The rear of a robot's elbow housing is open for fitting a belt drive. This part closes it and holds a standing tube through which the torch cable passes.

Origin on the forearm's axis, in the housing's rear face; x points to the motor.
- The face is a round of about 76 mm radius, joined to a belt box that ends at x 168 and is 96 mm high.
- Threads in the housing, M4: five on a 70 mm radius at 60, 120, 180, 240 and 300°, four at x 100 and 160, y ±42.
- The tube is Ø55.5 where it passes through. Its flange, Ø82 x 3, lies outside, with four M4 screws, 8 mm long, on a 70 mm circle at 45°. Inside the housing, hollow shafts turn round the tube, 0.7 mm clear of it at the nearest.
- Nothing behind the face stands nearer than 6 mm.
- The elbow moves fast, so weight counts. Spatter and dust outside.
- Yearly need: 1,000.

Nothing reaches the housing's rear face, so a flat plate is enough and needs no bend. It is cut by laser from 5 mm 5052-H32. At about 0.33 kg it weighs a third of the same plate in steel.

The thickness comes from the tube's screws. Of their 8 mm, 3 lie in the flange and 5 are left for thread, so four M4 holes tapped straight through the plate hold them and no nuts are needed behind.

The outline follows the housing: a 76 mm radius, then the belt box to x 167, with 10 mm hollow corners where the two meet. The central hole is 55.9 mm. It gives the tube 0.2 mm of play all round, and the plate itself can shift 0.25 mm on the housing's screws. Together they take 0.45 of the 0.7 mm, which keeps the tube off the turning parts and leaves 0.25 mm for any lean.

Nine 4.5 mm holes take the housing screws. The plate is bedded in liquid gasket against dust and painted.

The part in FreeCAD (millimetres):

```python
"""Tail plate."""

import math
import FreeCAD as App
import Part
from FreeCAD import Vector

CLEARANCE = {3: 3.4, 4: 4.5, 5: 5.5, 6: 6.6, 8: 9, 10: 11, 12: 13.5}
UP = Vector(0, 0, 1)


def polar(radius, angle):
    return radius * math.cos(math.radians(angle)), radius * math.sin(math.radians(angle))


def ring_of(count, circle, start=0):
    return [polar(circle / 2, start + 360 * k / count) for k in range(count)]


def outline(circles):
    """The face inside a band that runs anticlockwise round these circles."""
    normals = [math.atan2(b[1] - a[1], b[0] - a[0]) - math.acos((a[2] - b[2]) / math.dist(a[:2], b[:2])) for a, b in zip(circles, circles[1:] + circles[:1])]
    rim = lambda c, angle: Vector(c[0] + c[2] * math.cos(angle), c[1] + c[2] * math.sin(angle), 0)
    edges = []
    for k, circle in enumerate(circles):
        enter, leave = normals[k - 1], normals[k]
        turn = (leave - enter) % math.tau if circle[2] > 0 else -((enter - leave) % math.tau)
        edges.append(Part.Arc(rim(circle, enter), rim(circle, enter + turn / 2), rim(circle, leave)).toShape())
        edges.append(Part.LineSegment(rim(circle, leave), rim(circles[(k + 1) % len(circles)], leave)).toShape())
    return Part.Face(Part.Wire(edges))


BELT_BOX_END = 168
BELT_BOX_HALF = 48
TAIL_THICK, TAIL_R = 5, 76
TAIL_SCREWS = [*(polar(TAIL_R - 6, a) for a in (60, 120, 180, 240, 300)), *((x, a * (BELT_BOX_HALF - 6)) for x in (100, 160) for a in (1, -1))]
GUARD_D = 55.5
GUARD_SCREWS = ring_of(4, 70, 45)
SCREW_SIZE = 4

TAIL_OUTLINE = [(BELT_BOX_END - 7, 6 - BELT_BOX_HALF, 6), (BELT_BOX_END - 7, BELT_BOX_HALF - 6, 6), (66, BELT_BOX_HALF + 10, -10), (0, 0, TAIL_R), (66, -BELT_BOX_HALF - 10, -10)]

# x, y, diameter
holes = [(0, 0, GUARD_D + 0.4)]
holes += [(x, y, CLEARANCE[SCREW_SIZE]) for x, y in TAIL_SCREWS]
holes += [(x, y, SCREW_SIZE) for x, y in GUARD_SCREWS]

plate = outline(TAIL_OUTLINE).extrude(UP * TAIL_THICK)
result = plate.cut([Part.makeCylinder(d / 2, TAIL_THICK + 2, Vector(x, y, -1)) for x, y, d in holes])
Part.show(result)
```
